Design the walls of a robot's 25 kg electrical cabinet, for a dusty hall; floor, roof and door are separate. One side wall hangs on four M8 bolts, backed inside by two steel bars; bars, floor and roof are welded to the walls. From the lower front bolt, the others lie 115 mm back and 170 mm up. That wall also takes hinge screws M5, 3 mm forward at heights -87, -63, 203 and 227 mm, and a 64 x 48 mm cable port centred 213 mm back, 68 mm up. The rear wall holds a 388 x 336 mm gear plate on four M6 at 368 x 316 mm, carrying units 150 mm deep; it goes in from the front. The other side wall takes two 76 mm air openings with screws on a 71.5 mm square, six 22 mm panel parts, a 48 x 76 mm connector, a regulator and an earth stud. The door closes on an 8 mm seal. Yearly need: 300.

Three walls and two front edges can be one strip of sheet, so I laser-cut all openings flat and make four bends in 1.5 mm DC01. It is painted only after the bars, floor and roof are welded in, with the metal round the earth stud masked so that it stays bare.

The shell is 430 wide, 318 deep and 420 mm high. Its front edges turn in by 18 mm. That stiffens the open side and gives the 8 mm seal a flat land, and the 394 mm left between them still lets the 388 mm gear plate through. With units 150 mm deep on the rear wall, about 150 mm stays free in front of them for cables.

Thin sheet can't take the hanging bolts' pull alone, so the wall around them is kept flat for the bars. The cable port's corners have a 10 mm radius. Eight holes beside the lower air opening and the connector are 5.4 mm, for clinch nuts, since the sheet is too thin to tap.

The part in CadQuery (millimetres):

```python
"""Cabinet shell. x runs toward the wall that hangs, y to the rear, z up; the lower front bolt is at x -460, y -25, z 290."""

import cadquery as cq


def grid(firsts, seconds):
    return [(a, b) for a in firsts for b in seconds]


def pair(half, middle=0):
    return (middle - half, middle + half)


def square(half):
    return grid(pair(half), pair(half))


def mid(span):
    return (span[0] + span[1]) / 2


CLEAR = {3: 3.4, 4: 4.5, 5: 5.5, 6: 6.6, 8: 9, 10: 11, 16: 17.5}
SHEET = 1.5
CLINCH_HOLE = 5.4
CABINET_BOLT_Y, CABINET_BOLT_Z = (-25, 90), (290, 460)
CABINET_BOLTS = grid(CABINET_BOLT_Y, CABINET_BOLT_Z)
CABINET_X = (-890, -460)
CABINET_Y = (-48, 270)
CABINET_Z = (150, 570)
CABINET_RETURN = 18
HINGE_Z = pair(145, mid(CABINET_Z))
HINGE_WALL_Y = -28
HINGE_PITCH = 24
GEAR_BOLTS = grid(pair(184, mid(CABINET_X)), pair(158, mid(CABINET_Z)))
FAN_AT = (50, 480)
INLET_AT = (205, 220)
FAN_HOLES = 35.75
VENT_D = 76
PANEL_HOLE = 22.3
PANEL = {"Mains inlet": (20, 200), "Main switch": (20, 290), "Fence socket": (20, 365), "Pendant socket": (75, 310), "Air inlet": (75, 385), "Stop button": (130, 310)}
MACHINE_SOCKET_AT, MACHINE_SOCKET_CUT, MACHINE_SOCKET_HOLES = (90, 220), (48, 76), grid(pair(21), pair(46))  # EUROMAP 67
REGULATOR_AT, REGULATOR_HOLES = (195, 440), grid(pair(14), [0])
CABLE_PORT, PORT_SIZE = (188, 358), (64, 48)
EARTH_STUD_AT = (-15, 250)


def shifted(places, by):
    return [(a + by[0], b + by[1]) for a, b in places]


def window(x, place, size, radius):
    """A cutter for a round-cornered opening in a side wall that starts at x."""
    return cq.Workplane("YZ", origin=(x, *place)).rect(*size).extrude(SHEET).edges("|X").fillet(radius)


HINGE_SCREW_Z = [z for middle in HINGE_Z for z in pair(HINGE_PITCH / 2, middle)]
WALL_HINGE_SCREWS = grid([HINGE_WALL_Y], HINGE_SCREW_Z)
FAN_SCREWS, INLET_SCREWS = shifted(square(FAN_HOLES), FAN_AT), shifted(square(FAN_HOLES), INLET_AT)
MACHINE_SOCKET_SCREWS, REGULATOR_SCREWS = shifted(MACHINE_SOCKET_HOLES, MACHINE_SOCKET_AT), shifted(REGULATOR_HOLES, REGULATOR_AT)

(left, right), (front, back) = CABINET_X, CABINET_Y
width, depth, height = right - left, back - front, CABINET_Z[1] - CABINET_Z[0]
left_wall = cq.Workplane("YZ", origin=(left, 0, 0))
right_wall = cq.Workplane("YZ", origin=(right - SHEET, 0, 0))
back_wall = cq.Workplane("XZ", origin=(0, back, 0))

# Folded sheet, bent at each corner to an inside radius of one thickness
base = cq.Workplane("XY", origin=(mid(CABINET_X), mid(CABINET_Y), CABINET_Z[0]))
inside = base.rect(width - 2 * SHEET, depth - 2 * SHEET).extrude(height).edges("|Z").fillet(SHEET)
opening = (
    cq.Workplane("XY", origin=(mid(CABINET_X), front, CABINET_Z[0]))
    .rect(width - 2 * CABINET_RETURN, 4 * SHEET)
    .extrude(height)
)
shell = (
    cq.Workplane("XY", origin=(mid(CABINET_X), mid(CABINET_Y), CABINET_Z[0]))
    .rect(width, depth)
    .extrude(height)
    .edges("|Z")
    .fillet(2 * SHEET)
    .cut(inside)
    .cut(opening)
)

shell = (
    shell.copyWorkplane(right_wall)
    .pushPoints(CABINET_BOLTS).circle(CLEAR[8] / 2).cutBlind(SHEET)
    .pushPoints(WALL_HINGE_SCREWS).circle(CLEAR[5] / 2).cutBlind(SHEET)
    .cut(window(right - SHEET, CABLE_PORT, PORT_SIZE, 10))
)

shell = shell.copyWorkplane(back_wall).pushPoints(GEAR_BOLTS).circle(CLEAR[6] / 2).cutBlind(SHEET)

shell = (
    shell.copyWorkplane(left_wall)
    .pushPoints([FAN_AT, INLET_AT]).circle(VENT_D / 2).cutBlind(SHEET)
    .pushPoints([EARTH_STUD_AT]).circle(5 / 2).cutBlind(SHEET)
    .pushPoints(FAN_SCREWS + REGULATOR_SCREWS).circle(CLEAR[4] / 2).cutBlind(SHEET)
    .pushPoints(INLET_SCREWS + MACHINE_SOCKET_SCREWS).circle(CLINCH_HOLE / 2).cutBlind(SHEET)
    .pushPoints(list(PANEL.values())).circle(PANEL_HOLE / 2).cutBlind(SHEET)
    .cut(window(left, MACHINE_SOCKET_AT, MACHINE_SOCKET_CUT, 3))
)

result = shell
```
